This cover closes a servo's gear room and mounts the servo in a car, 100,000 times a year; heights are from the servo's base, X from the case centre. It meets the case at Z 24.5 over tongues 38.35 x 17.75 mm outside, takes four 2 mm thread-forming screws at 35.6 x 15.2 mm reaching Z 30.7, holds a 6 mm shaft's 9 x 2.5 mm bush from Z 34.5 at X −10.1, and steadies 1.5 mm pins ending at X 1, Z 34.5 and X 10, Z 34.8. It clears a 17.2 mm wheel (X −10.1, to Z 30), a 14.7 mm wheel (X 1, to Z 33.5, dished 9.7 mm wide to Z 32.1) and a 5.3 mm pinion (X 10, to Z 33.5), stops a 2 mm lug (3.5 to 6.8 mm radius, to Z 33.3) at 95° either side of −X against 0.35 N m, carries a 9.8 x 14 mm label, and sits on a plate at Z 26.7 by 4.4 mm bushes at 48 x 10 mm, with a 17.6 N link pull at up to Z 41.8.

The cover is both bearing housing and mounting, so I mould it in 30% glass-filled nylon. One core forms the bush seat and both pin sockets, which keeps their spacing in one piece of steel.

- The side walls are 1.0 mm at the seam, which leaves 0.2 mm beside the 17.2 mm wheel.
- The bush seat is 8.97 mm, a light press for assembly.
- The socket at X 1 hangs into the dished wheel. The one at X 10 tapers by 10°, so that the 14.7 mm wheel passes it by 0.3 mm.
- Two ribs, 1.2 mm thick and buttressed behind, stop the lug. They start 4.8 mm from the shaft's axis. From 4.0 mm they would offer the lug 2.8 mm of its length, but stand up to 0.4 mm in the way of the 9 mm bush, so that it couldn't be pressed in, nor the core of its seat drawn out. At stall the rib that the lug meets takes about 60 N on 2.0 x 2.8 mm.
- The ears are 2.5 mm thick. The link's pull, up to 15 mm above the plate, tilts the servo with 0.27 N m, and a 1.3 mm rib between the holes ties each ear to the end wall.
- The label lies in a recess 0.4 mm deep.

CAD program (build123d, mm):

```python
"""Top cover."""

import math
from build123d import *

DRAFT = 1
DEEP_DRAFT = 0.6
WALL = 1.1
INSIDE_R = 0.35
SMALL_R = 0.3
END_PLAY, GEAR_GAP = 0.2, 0.5  # of the gears along their axes, and between wheels that pass
BUSH_PRESS = 0.03
PUSH_PLAY = 0.02  # of the pins in the cover
STAGES = [(0.3, 9, 51, 20, 0.4, 1), (0.3, 10, 50, 25, 0.25, 1.7), (0.5, 8, 28, 25, 0.3, 3), (0.6, 10, 27, 25, 0.15, 4.3)]
CENTRES = [module * (pinion + wheel) / 2 for module, pinion, wheel, *_ in STAGES]
FACES = [stage[-1] for stage in STAGES]
OUTPUT_X = -10.1
CENTRE_X = OUTPUT_X + CENTRES[3]
MOTOR_X = CENTRE_X + CENTRES[0]
TRAVEL, OVERTRAVEL = 90, 5  # the controller's range each way from neutral, and from there to the stops
CORNER_R = 1.4
SEAM_Z = 24.5
SCREW_PITCH = (35.6, 15.2)
SCREW_HOLE = 2.2
PILOT_D = 1.6
POST_R = 1.9
PIN_D = 1.5
SOCKET_D = 3.2
SOCKET_DRAFTS = (DRAFT, 10)  # of the centre and the outer pin's socket: the outer one tapers to let the third wheel's teeth by
CENTRE_PIN_L, CENTRE_SEAT, OUTER_PIN_L, OUTER_SEAT = 14, 1.5, 10, 2
FIRST_Z = 22
SECOND_Z = FIRST_Z + FACES[0] + GEAR_GAP
THIRD_Z = OUTPUT_Z = SECOND_Z + FACES[1] + GEAR_GAP
DRUM_TOP = OUTPUT_Z + FACES[3]
THIRD_WHEEL_Z = DRUM_TOP + GEAR_GAP
GEARS_TOP = THIRD_WHEEL_Z + FACES[2]
DRUM_HUB_Z = 26.8
WEB_T = 1.6
DISH_Z = THIRD_WHEEL_Z + WEB_T
LUG_W = 2
LUG_TOP = 33.3
STOP_Z = DRUM_TOP + GEAR_GAP
STOP_T = 1.2
BUTTRESS_Y = 5.4
BUTTRESS_L = 2
BUSH_D, BUSH_Z, BUSH_L, JOURNAL_D = 9, 34.5, 2.5, 6
CENTRE_PIN_Z, OUTER_PIN_Z = FIRST_Z - CENTRE_SEAT, DRUM_HUB_Z - OUTER_SEAT
PINS = [(CENTRE_X, CENTRE_PIN_Z + CENTRE_PIN_L, DISH_Z + END_PLAY), (MOTOR_X, OUTER_PIN_Z + OUTER_PIN_L, GEARS_TOP + END_PLAY)]
COVER_L, COVER_W, COVER_WALL, COVER_DRAFT, EDGE_R = 40.4, 19.8, 1, 2, 0.8
ROOF_Z, KNEE_X, KNEE_R, ROOF_END_Z = 35.1, 2.5, 30, 32.2
END_STEP_X, END_STEP = 18.4, 0.05
PAD_ENDS, PAD_W, PAD_Z, PAD_R, PAD_NOTCH_R = (-18.9, -0.1), 16.9, 35.8, 1.4, 3.3
MARK_D, MARK_X, MARK_PITCH, MARK_DEPTH = 3, -2.4, 9.6, 0.2
PANEL_X, PANEL_W, PANEL_Z, RAMP_X, RAMP_ANGLE, HALF_ROUND_R = 1.3, 16.6, 36.2, 13.5, 50, 2.1
RECESS_X, RECESS_L, RECESS_W = 7.3, 10.5, 15
BOSS_FOOT_D, BOSS_NECK_D, BOSS_TOP_D, BOSS_NECK_Z, BOSS_Z = 13.2, 10.5, 10, 37.6, 37.9
BOSS_BLEND_R, BOSS_EDGE_R, PANEL_EDGE_R, NOTCH_CORNER_R = 1, 0.2, 0.45, 0.5
CEILING_Z, PAD_ROOM_L = PAD_Z - WALL, 14.4
EAR_L, EAR_W, EAR_Z, EAR_T, EAR_R = 55.2, 17.7, 26.7, 2.5, 1.5
EAR_PITCH, EAR_HOLE, EAR_RING_D, EAR_RING_DEPTH = (48, 10), 4.4, 6, 0.1
RIB_T, RIB_H, RIB_L = 1.3, 2.2, 3.8
UP = (Align.CENTER, Align.CENTER, Align.MIN)


def level(z):
    return Plane.XY.offset(z)


def lean(height, angle=DRAFT):
    """How far a drafted wall moves in over that height."""
    return abs(height) * math.tan(math.radians(angle))


def peg(d, root, tip, at=((0, 0),), angle=DRAFT, mode=Mode.ADD):
    """Round bosses or cored holes: d across at the level root, narrowing toward the level tip."""
    radii = [d / 2, d / 2 - lean(tip - root, angle)][:: 1 if tip > root else -1]
    with Locations(*[(x, y, min(root, tip)) for x, y in at]):
        if angle:
            Cone(*radii, abs(tip - root), align=UP, mode=mode)
        else:
            Cylinder(d / 2, abs(tip - root), align=UP, mode=mode)


SCREW_SPOTS = [(i * SCREW_PITCH[0] / 2, j * SCREW_PITCH[1] / 2) for i in (-1, 1) for j in (-1, 1)]
OUTPUT_AXIS = [(OUTPUT_X, 0)]


def corners(z, radius):
    """The four corners of the case, each rounded about its screw."""
    size = 10
    with BuildSketch(level(z)) as sketch:
        with GridLocations(*(pitch + size - 2 * radius for pitch in SCREW_PITCH), 2, 2):
            RectangleRounded(size, size, radius)
    return sketch.sketch


def roof_line(drop):
    """Side view of the gear cover, flat over the output and falling toward the motor end, lowered by drop."""
    reach = COVER_L / 2 + 2
    end = ROOF_Z - (ROOF_Z - ROOF_END_Z) * (reach - KNEE_X) / (COVER_L / 2 - KNEE_X)
    with BuildSketch(Plane.XZ) as sketch:
        Polygon((-reach, 0), (reach, 0), (reach, end - drop), (KNEE_X, ROOF_Z - drop), (-reach, ROOF_Z - drop), align=None)
        fillet(sketch.vertices().sort_by_distance((KNEE_X, ROOF_Z - drop, 0))[0], KNEE_R - drop)
    return sketch.sketch


def ramp_line(x):
    """Side view of all that lies beyond a ramp which leaves the label panel's top at x."""
    run = 8 / math.tan(math.radians(RAMP_ANGLE))
    with BuildSketch(Plane.XZ) as sketch:
        Polygon((x - run, PANEL_Z + 8), (x + run, PANEL_Z - 8), (x + run, PANEL_Z + 8), align=None)
    return sketch.sketch


def under_ears():
    """Side view of the cover's ends below the ears, where the mould's parting steps up."""
    far, low = EAR_L, SEAM_Z - 1
    with BuildSketch(Plane.XZ) as sketch:
        Polygon((END_STEP_X - lean(EAR_Z - low, 3), low), (far, low), (far, EAR_Z), (END_STEP_X, EAR_Z), align=None)
        mirror(about=Plane.YZ)
    return sketch.sketch


def gear_room():
    """The hollow of the top cover, with the screw bosses, sockets and stops that hang into it."""
    with BuildPart() as raised:
        with BuildSketch(level(STOP_Z)):
            with Locations((PAD_ENDS[0] + WALL, 0)):
                RectangleRounded(PAD_ROOM_L, PAD_W - 2 * WALL, 1, align=(Align.MIN, Align.CENTER))
            with Locations((RECESS_X - RECESS_L / 2 + 0.1, 0)):
                RectangleRounded(PAD_ROOM_L + 1, PANEL_W - 2 * WALL, 0.5, align=(Align.MIN, Align.CENTER))
        extrude(amount=CEILING_Z - STOP_Z, taper=DRAFT)
        fillet(raised.edges().group_by(Axis.Z)[-1], INSIDE_R)
        extrude(ramp_line(RAMP_X - WALL / math.sin(math.radians(RAMP_ANGLE))), amount=COVER_W, both=True, mode=Mode.SUBTRACT)
    with BuildPart() as stop:  # backed by a buttress; the output gear's lug meets it beyond the end of its travel
        face = LUG_W / 2 + 0.02
        with BuildSketch(Plane.XZ.offset(-BUSH_D / 2 - 0.3)):  # clear of the bush's way in and of its seat's core
            draft = [lean(z - LUG_TOP) for z in (STOP_Z, ROOF_Z)]
            Polygon((face + draft[0], STOP_Z), (face + STOP_T - draft[0], STOP_Z), (face + STOP_T + draft[1], ROOF_Z), (face - draft[1], ROOF_Z), align=None)
        extrude(amount=-COVER_W / 2)
        with BuildSketch(level(ROOF_Z)):
            with Locations((face + STOP_T / 2, BUTTRESS_Y)):
                Rectangle(STOP_T / 2 + BUTTRESS_L, WALL - 0.1, align=(Align.MIN, Align.CENTER))
        extrude(amount=STOP_Z - ROOF_Z, taper=DRAFT)
    with BuildPart() as room:
        with BuildSketch(level(SEAM_Z)):
            RectangleRounded(COVER_L - 2 * COVER_WALL, COVER_W - 2 * COVER_WALL, 0.5)
        extrude(amount=ROOF_Z - SEAM_Z, taper=DRAFT)
        extrude(roof_line(WALL), amount=COVER_W, both=True, mode=Mode.INTERSECT)
        fillet([edge for edge in room.edges() if edge.bounding_box().min.Z > EAR_Z], SMALL_R)
        add(raised.part)
        extrude(corners(ROOF_Z, POST_R + lean(ROOF_Z - SEAM_Z, DEEP_DRAFT)), amount=SEAM_Z - ROOF_Z, taper=DEEP_DRAFT, mode=Mode.SUBTRACT)
        for (x, _, socket), angle in zip(PINS, SOCKET_DRAFTS):
            peg(SOCKET_D, ROOF_Z, socket, [(x, 0)], angle=angle, mode=Mode.SUBTRACT)
        placed = Pos(OUTPUT_X, 0) * Rot(0, 0, 90 - TRAVEL - OVERTRAVEL) * stop.part
        add([placed, placed.mirror(Plane.XZ)], mode=Mode.SUBTRACT)
    return room.part


with BuildPart() as ends:
    extrude(under_ears(), amount=COVER_W, both=True)
    with BuildSketch(level(EAR_Z)):
        inset = lean(EAR_Z - SEAM_Z, COVER_DRAFT) + END_STEP
        RectangleRounded(COVER_L - 2 * inset, COVER_W - 2 * inset, CORNER_R - inset)
    extrude(amount=SEAM_Z - EAR_Z, taper=DRAFT, mode=Mode.SUBTRACT)
with BuildPart() as pad:
    with BuildSketch(level(ROOF_Z - 0.5)) as plan:
        with Locations((sum(PAD_ENDS) / 2, 0)):
            RectangleRounded(PAD_ENDS[1] - PAD_ENDS[0], PAD_W, PAD_R)
        with Locations((PANEL_X, 0)):
            Circle(PAD_NOTCH_R, mode=Mode.SUBTRACT)
        fillet([corner for corner in plan.vertices().group_by(Axis.X)[-1] if abs(corner.Y) < PAD_NOTCH_R], NOTCH_CORNER_R)
    extrude(amount=PAD_Z - ROOF_Z + 0.5)
    fillet(pad.edges().group_by(Axis.Z)[-1], SMALL_R)
with BuildPart() as half_round:
    peg(2 * HALF_ROUND_R, ROOF_Z - 0.5, PAD_Z - 0.1, [(PANEL_X, 0)], angle=10)
    fillet(half_round.edges().group_by(Axis.Z)[-1], SMALL_R)
with BuildPart() as boss:
    peg(BOSS_FOOT_D + 2 * BOSS_BLEND_R, ROOF_Z, PAD_Z, OUTPUT_AXIS, angle=0)
    with Locations((OUTPUT_X, 0, PAD_Z)):
        Cone(BOSS_FOOT_D / 2, BOSS_NECK_D / 2, BOSS_NECK_Z - PAD_Z, align=UP)
    fillet(boss.edges().filter_by(GeomType.CIRCLE).sort_by(SortBy.RADIUS)[1], BOSS_BLEND_R)
    fillet(boss.edges().group_by(Axis.Z)[-1], BOSS_EDGE_R)
    peg(BOSS_TOP_D, BOSS_NECK_Z, BOSS_Z, OUTPUT_AXIS, angle=10)
    fillet(boss.edges().group_by(Axis.Z)[-1], BOSS_EDGE_R)
with BuildPart() as panel:
    with BuildSketch(level(ROOF_END_Z)):
        with Locations((PANEL_X, 0)):
            RectangleRounded(COVER_L / 2 - PANEL_X, PANEL_W + 2 * lean(PANEL_Z - ROOF_END_Z), 0.8, align=(Align.MIN, Align.CENTER))
    extrude(amount=PANEL_Z - ROOF_END_Z, taper=DRAFT)
    extrude(ramp_line(RAMP_X), amount=COVER_W, both=True, mode=Mode.SUBTRACT)
    ramp = panel.faces().sort_by(Axis.X)[-1]
    fillet(panel.edges().group_by(Axis.Z)[-1] + ramp.edges().group_by(Axis.Z)[1], PANEL_EDGE_R)
with BuildPart() as ears:
    with BuildSketch(level(EAR_Z)):
        RectangleRounded(EAR_L, EAR_W, EAR_R)
    extrude(amount=EAR_T, taper=DRAFT)
    fillet(ears.edges().group_by(Axis.Z)[-1], SMALL_R)
    ear_top = EAR_Z + EAR_T
    holes = [(i * EAR_PITCH[0] / 2, j * EAR_PITCH[1] / 2) for i in (-1, 1) for j in (-1, 1)]
    peg(EAR_HOLE + 2 * lean(EAR_T), ear_top, EAR_Z, holes, mode=Mode.SUBTRACT)
    peg(EAR_RING_D, ear_top, ear_top - EAR_RING_DEPTH, holes, angle=0, mode=Mode.SUBTRACT)
    with BuildSketch(Plane.XZ) as root:  # the blend from each ear into the end wall
        wall = COVER_L / 2 - lean(ear_top - SEAM_Z, COVER_DRAFT)
        inner, high = wall - lean(RIB_H, COVER_DRAFT), ear_top + RIB_H
        Polygon((0, EAR_Z), (wall + 2 * SMALL_R, EAR_Z), (wall + 2 * SMALL_R, ear_top), (wall, ear_top), (inner, high), (0, high), align=None)
        fillet(root.vertices().sort_by_distance((wall, ear_top))[0], SMALL_R)
        mirror(about=Plane.YZ)
    extrude(amount=COVER_W / 2 - CORNER_R - 0.1, both=True)
with BuildPart() as ribs:
    with BuildSketch(Plane.XZ):
        slope = RIB_H / RIB_L
        Polygon((0, ear_top - 1), (inner + RIB_L + 1 / slope, ear_top - 1), (inner - 0.5, high + 0.5 * slope), (0, high + 0.5 * slope), align=None)
        mirror(about=Plane.YZ)
    extrude(amount=RIB_T / 2, both=True)
    fillet([edge for edge in ribs.edges() if edge.bounding_box().size.Z > RIB_H], SMALL_R)
with BuildPart() as cover:
    with BuildSketch(level(SEAM_Z)):
        RectangleRounded(COVER_L, COVER_W, CORNER_R)
    extrude(amount=PANEL_Z - SEAM_Z, taper=COVER_DRAFT)
    extrude(roof_line(0), amount=COVER_W, both=True, mode=Mode.INTERSECT)
    fillet([edge for edge in cover.edges() if edge.bounding_box().min.Z > EAR_Z], EDGE_R)
    add(ends.part, mode=Mode.SUBTRACT)
    add([pad.part, panel.part, half_round.part, boss.part, ears.part, ribs.part])
    with Locations((RECESS_X, 0, PAD_Z)):
        Box(RECESS_L, RECESS_W, 1, align=UP, mode=Mode.SUBTRACT)
    peg(MARK_D, PAD_Z, PAD_Z - MARK_DEPTH, [(MARK_X, side * MARK_PITCH / 2) for side in (-1, 1)], angle=15, mode=Mode.SUBTRACT)
    add(gear_room(), mode=Mode.SUBTRACT)
    # Bush seat, shaft hole, pin sockets and screw pilots, with their lead-ins
    peg(BUSH_D - BUSH_PRESS, CEILING_Z, BUSH_Z + BUSH_L, OUTPUT_AXIS, angle=0, mode=Mode.SUBTRACT)
    peg(BUSH_D + 0.55, CEILING_Z, CEILING_Z + 0.4, OUTPUT_AXIS, angle=45, mode=Mode.SUBTRACT)
    peg(JOURNAL_D + 0.3, BUSH_Z + BUSH_L, BOSS_Z, OUTPUT_AXIS, mode=Mode.SUBTRACT)
    for x, tip, socket in PINS:
        peg(PIN_D + PUSH_PLAY, socket, tip + END_PLAY, [(x, 0)], angle=0, mode=Mode.SUBTRACT)
        peg(PIN_D + 0.6, socket, socket + 0.35, [(x, 0)], angle=45, mode=Mode.SUBTRACT)
    for spots, floor in ((SCREW_SPOTS[:2], ROOF_Z - WALL), (SCREW_SPOTS[2:], ROOF_END_Z - WALL + 0.2)):
        peg(PILOT_D + 0.05, SEAM_Z, floor, spots, angle=DEEP_DRAFT, mode=Mode.SUBTRACT)
    peg(SCREW_HOLE, SEAM_Z, SEAM_Z + 0.6, SCREW_SPOTS, angle=30, mode=Mode.SUBTRACT)

result = cover.part
```
